One of a hanging robot's three mounting points lies midway between two parallel beams, and this piece bridges them. The beams are 90 mm wide tubes with corner radii of 10 mm, centred 165 mm to either side of the mounting bolt, and the piece is welded to their flat undersides. An M16 bolt comes down through it into the robot. It carries a third of 125 kg, plus 460 N when one drive brakes at its peak torque of 200 N m: together about 900 N downward. The bolt's place must agree with two other mounts on the same frame. We build 25 cells a year with one piece each.

The piece is a flat plate in bending over the 240 mm clear gap between the beams. In 15 mm S235, 100 mm wide, 900 N gives 54 N m. At the bolt hole that makes 54,000 / (82.5 x 15² / 6) = 17 MPa, and the plate sags 0.04 mm. Low movement matters more here than strength.

It is 380 mm long, so it laps each beam by 70 mm and stops 20 mm short of the beam's outer face. Its end then lies 10 mm inside the tube's flat, which leaves a ledge for a fillet weld. The outline is laser-cut with 10 mm corners.

The 17.5 mm bolt hole is drilled from a template after welding, together with the other two mounts. Cut beforehand, it would move with the weld. The plate is coated with the frame.

The part in build123d (millimetres):

```python
"""Cross pad."""

from collections import namedtuple
from build123d import *

PITCH = {3: 0.5, 4: 0.7, 5: 0.8, 6: 1, 8: 1.25, 10: 1.5, 12: 1.75, 16: 2, 20: 2.5}  # ISO metric coarse
CLEAR = {3: 3.4, 4: 4.5, 5: 5.5, 6: 6.6, 8: 9, 10: 11, 16: 17.5}  # ISO 273 medium
RAIL = (90, 90, 6, 10)
HEAVY = 15
BEAM_Y = 165
PAD_WIDTH = 100
Z = Vector(0, 0, 1)
UP = (Align.CENTER, Align.CENTER, Align.MIN)
Bore = namedtuple("Bore", "at way d depth kind", defaults=["drilled"])  # kind: drilled, reamed, flat, tapped, "fine" for a pitch of 1, or "blind" for a tapped blind hole


def pilot_depth(bore):
    """A blind thread is drilled three pitches deeper than it is tapped."""
    return bore.depth + 3 * PITCH[bore.d] if bore.kind == "blind" else bore.depth


def drill(bores):
    """Cuts these holes in the part that is being built."""
    for d, depth, kind in dict.fromkeys(b[2:] for b in bores):
        alike = [b for b in bores if b[2:] == (d, depth, kind)]
        with Locations(*[Plane(b.at, z_dir=b.way) for b in alike]):
            Cylinder(d / 2, depth, align=UP, mode=Mode.SUBTRACT)
            if kind == "blind":
                Cylinder((d - PITCH[d]) / 2, pilot_depth(alike[0]), align=UP, mode=Mode.SUBTRACT)


PAD_BOLT_HOLE = [Bore((0, 0, 0), -Z, CLEAR[16], HEAVY)]

with BuildPart() as pad:
    with BuildSketch():
        RectangleRounded(PAD_WIDTH, 2 * BEAM_Y + RAIL[0] - 2 * RAIL[3] - 20, 10)
    extrude(amount=-HEAVY)
    drill(PAD_BOLT_HOLE)

result = pad.part
```
